Steam in a pressure cooker is regulated by a dead weight that rests on a vent tube and lifts at 1 bar. This is its metal body. Heights are from the valve seat, which is 3.5 mm across.

- A steel pin closes the seat. Its 5.08 mm knurled shank is pressed into the body from above, and its head rests on the body's top at +8.5 mm.
- Pin and grip cap weigh 23 g together. The whole must weigh 98 g and hang plumb.
- The tube's top is at +0.5 mm, its head 8.5 mm across; a hexagon begins at −23.4 mm.
- Steam must leave downward, away from the hand, by a passage that a brush can clean.
- A loose ring of 0.7 mm wire, centred at −20.65 mm, must be held in the body. It spreads to 15.3 mm across.
- A cap is moulded round the body from −11.5 mm up and must not pull off.
- 200,000 a year.

The body has to bring 98 − 23 = 75 g, and steel does that in a small size: 22.5 mm across and 31 mm high. Stainless 303 cuts freely and is turned from bar. Bore, grooves and the pin's hole are cut in one chucking, so the pin stands true to the bore.

The body hangs round the tube like a bell. Most of its metal is below the seat, with its centre about 6 mm under it, so it rights itself. The underside stops 0.9 mm above the hexagon.

The bore is 11.5 mm, which leaves 1.5 mm all round the tube's head: 47 mm² for steam going down, open to a brush. It ends 2.5 mm above the tube.

Near the mouth a groove, 15.6 mm across and 1.3 mm wide, gives the wire room to spread. A shallow outside groove, 2 mm wide, fills with the cap's material and keeps it from pulling off.

CAD program (FreeCAD, mm):

```python
"""Weight. z = 0 is the middle of its underside, 22.5 mm below the valve seat; z points up."""

import FreeCAD as App
import Part
from FreeCAD import Vector

WEIGHT_D = 22.5
WEIGHT_H, KEY_D, KEY_Z, KEY_W = 31, 21, 26, 2  # a groove keys the cap
BORE_D, BORE_H, MOUTH_CHAMFER = 11.5, 25.5, 0.5  # the steam leaves downward through the open bore, round the tube's head
GROOVE_D, GROOVE_Z, GROOVE_W = 15.6, 1.5, 1.3  # the spring is wound in over the mouth's lip, and spreads to 15.3
PIN_SHANK_D = 5


def turned(*profile):
    """A solid of revolution about z, from (radius, z) corners."""
    points = [Vector(r, 0, z) for r, z in profile]
    face = Part.Face(Part.makePolygon(points + points[:1]))
    return face.revolve(Vector(0, 0, 0), Vector(0, 0, 1), 360)


def weight_outline():
    r, key = WEIGHT_D / 2, KEY_D / 2
    return [(r - 0.5, 0), (r, 0.5), (r, KEY_Z), (key, KEY_Z), (key, KEY_Z + KEY_W), (r, KEY_Z + KEY_W), (r, WEIGHT_H - 0.5), (r - 0.5, WEIGHT_H)]


shank, bore, groove = PIN_SHANK_D / 2, BORE_D / 2, GROOVE_D / 2

result = turned(
    *weight_outline(),
    (shank, WEIGHT_H),
    (shank, BORE_H),
    (bore, BORE_H),
    (bore, GROOVE_Z + GROOVE_W),
    (groove, GROOVE_Z + GROOVE_W),
    (groove, GROOVE_Z),
    (bore, GROOVE_Z),
    (bore, MOUTH_CHAMFER),
    (bore + MOUTH_CHAMFER, 0),
)
Part.show(result)
```
